- Job: barrier behind the hinge side of a panel door, between the doorway and the wiring. It also carries the door's four hinges.
- Datum: the opening's edge at mid-height, on the back of the frame it is welded to. Inward is toward the doorway.
- Hinge pins: 12 mm outward, 6.5 mm behind, at 260 and 780 mm above and below the middle. Fixed leaves are welded to this part's back, outward of the pins.
- Moving leaves: 100 mm tall. They sweep a 23.6 mm radius about the pin, and their knuckles have a 5.15 mm radius. Their feet, 2.5 mm thick, lie on the door's back and run inward past this part.
- The door's back is level with the frame's and must not bear here.
- Another hinge starts 33 mm outward.
- Breaker plate 42 mm behind; cross barriers 876.3 mm from the middle.
- Each hinge takes 640 N when the open door is forced.
- A 12 mm finger must not pass. 3,000 a year.

The moving leaves have to pass through this barrier, so its shape follows their sweep. It is 1.5 mm DC01, laser cut flat and folded on a press brake.

The flange reaches 32 mm outward, 1 mm short of the next hinge. From 5 mm outward the face slopes back by 4.5 mm, which keeps the painted door off it. It also makes room for the leaves' feet: at the window's edge the face is 3.2 mm behind the door, against 2.5 mm of foot.

The four windows are 102 mm tall, 1 mm more than the leaf at each end. They run from 25 mm inward of the pin, past the 23.6 mm sweep, to 5.65 mm outward, past the knuckle. The leaf itself fills most of the window, and the finger test has to confirm what is left.

The wall stands 20 mm inward, clear of the sweep, and ends 5.25 mm short of the breaker plate with a 12 mm lip turned outward. The part is 1,752 mm long, with 0.3 mm at each end for the corner welds.

The model, in CadQuery:

```python
"""Hinge rabbet."""

from math import atan2, pi, tan
import cadquery as cq

DOOR_H = 1778
BEND_R = 2  # inside every bend
RABBET_T = 1.5
RABBET_LAP = 32
DOOR_LAP = 12.7
SIDE_WALL = 36
LIP = 12
HINGE_FACE = 20
RELIEF_X = 5
HINGE_RELIEF = 4.5
LAP_PATH = [(RABBET_LAP, RABBET_T / 2), (RELIEF_X, RABBET_T / 2)]
HINGE_SIDE_PATH = [*LAP_PATH, (-HINGE_FACE, RABBET_T / 2 + HINGE_RELIEF), (-HINGE_FACE, SIDE_WALL), (LIP - HINGE_FACE, SIDE_WALL)]
CORNER_GAP = 0.3  # closed by the corner welds
SIDE_L = DOOR_H - 2 * (DOOR_LAP + CORNER_GAP)
HINGES, HINGE_PITCH, HINGE_INSET, LEAF_T = 4, 520, 12, 2.5
PIN_D = 5
PIN_PLAY = 0.3
CRANK_W = 100
HINGE_ROOM = 1
CRANK_R = (PIN_D + PIN_PLAY + LEAF_T) / 2
KNUCKLE_R = CRANK_R + LEAF_T / 2
NOTCH_X = KNUCKLE_R + HINGE_ROOM / 2
HINGE_WINDOW_X, HINGE_WINDOW_H = (-13, HINGE_INSET + NOTCH_X), CRANK_W + 2 * HINGE_ROOM


def spaced(count, pitch):
    return [(k - (count - 1) / 2) * pitch for k in range(count)]


HINGE_ZS = spaced(HINGES, HINGE_PITCH)

# Mitred corners of the sheet, half a thickness either side of the path
half_t = RABBET_T / 2
slope = atan2(HINGE_RELIEF, HINGE_FACE + RELIEF_X)
mitres = [
    (0, -half_t),
    (-half_t * tan(slope / 2), -half_t),
    (-half_t, -half_t * tan((pi / 2 - slope) / 2)),
    (-half_t, half_t),
    (0, half_t),
]
outside = [(x + dx, y + dy) for (x, y), (dx, dy) in zip(HINGE_SIDE_PATH, mitres)]
inside = [(x - dx, y - dy) for (x, y), (dx, dy) in zip(HINGE_SIDE_PATH, mitres)]

rabbet = cq.Workplane("XY").polyline(outside + inside[::-1]).close().extrude(SIDE_L / 2, both=True)

# Round the bends
for corners, radius in ((inside, BEND_R), (outside, BEND_R + RABBET_T)):
    for x, y in corners[1:-1]:
        rabbet = rabbet.edges("|Z").edges(cq.selectors.NearestToPointSelector((x, y, 0))).fillet(radius)

# Hinge windows
windows = (
    cq.Workplane("XZ")
    .pushPoints([(sum(HINGE_WINDOW_X) / 2, z) for z in HINGE_ZS])
    .rect(HINGE_WINDOW_X[1] - HINGE_WINDOW_X[0], HINGE_WINDOW_H)
    .extrude(-RABBET_T - HINGE_RELIEF)
)

result = rabbet.cut(windows)
```
